- Cools a motor driver chip that stands upright on a circuit board and gives off 1.1 W without a pause, in still room air.
- Datum: the board's face and the back of the chip's metal tab, on the chip's centreline.
- Chip: 20 mm wide, top at 21.5 mm. Its tab is 1.6 mm thick, with a hole for an M3 x 5 screw 18.6 mm above the board.
- Board: two holes for 2 mm solder pins (8 mm long, knurled to 2.15 mm at the sink's end), 8.9 mm each side of centre and 2.1 mm behind the tab. They must carry the sink, so that the chip's legs do not.
- Room: 15 mm each side of centre, 10 mm behind the tab. The board hangs face down, 37 mm above the floor.
- 20,000 a year.

A constant section with fins suits extrusion: the bar is sawn to 24 mm, drilled and anodised black, which helps it radiate. Aluminium 6063 extrudes well in thin fins.

The base is 3 mm thick, enough for an M3 thread. Six fins, 1.2 mm thick and 4.5 mm long, stand behind it. An even number leaves a gap on the centreline, where the tip of the screw comes through. Two side wings reach 5 mm forward past the chip, with about 0.5 mm to spare each side; they add surface and keep the chip from turning on its one screw.

The exposed surface is about 24 cm². At 10 W/m²K, 1.1 W warms it by some 45 K, which is still to be tested.

Between the outer fins the section thickens to 4.2 mm. Each of these bosses takes a 2 mm hole, 6.5 mm deep, for a pressed-in solder pin, with 1.1 mm of wall in front and behind.

The model, in build123d:

```python
"""Heat sink."""

from build123d import *

pitch = 2.54
bridge_hole_z = 18.6
sink_w, sink_h, sink_base, sink_fin_l, sink_fin_t, sink_fins, sink_wing = 23.5, 24, 3, 4.5, 1.2, 6, 5
sink_boss = 4.2
sink_pin_d = 2
sink_pin_hole = 6.5
BASE = (Align.CENTER, Align.CENTER, Align.MIN)


def row(count, step=pitch):
    return [(k - (count - 1) / 2) * step for k in range(count)]


sink_fin_pitch = (sink_w - sink_fin_t) / (sink_fins - 1)
sink_pins = [(x, sink_boss / 2) for x in row(2, (sink_fins - 2) * sink_fin_pitch)]


def sink_section():
    with BuildSketch() as section:
        Rectangle(sink_w, sink_base, align=(Align.CENTER, Align.MIN))
        with GridLocations(sink_fin_pitch, 0, sink_fins, 1):
            Rectangle(sink_fin_t, sink_base + sink_fin_l, align=(Align.CENTER, Align.MIN))
        with Locations(*sink_pins):
            Rectangle(sink_fin_pitch, sink_boss)
        with GridLocations(sink_w - sink_fin_t, 0, 2, 1):
            Rectangle(sink_fin_t, sink_wing, align=(Align.CENTER, Align.MAX))
        fillet(section.vertices(), 0.4)
    return section.sketch


with BuildPart() as sink:
    extrude(sink_section(), sink_h, dir=(0, 0, 1))
    with Locations((0, 0, bridge_hole_z)):
        Cylinder(3 / 2, 2 * sink_base, rotation=(90, 0, 0), mode=Mode.SUBTRACT)  # M3
    with Locations(*sink_pins):
        Cylinder(sink_pin_d / 2, sink_pin_hole, align=BASE, mode=Mode.SUBTRACT)

result = sink.part
```
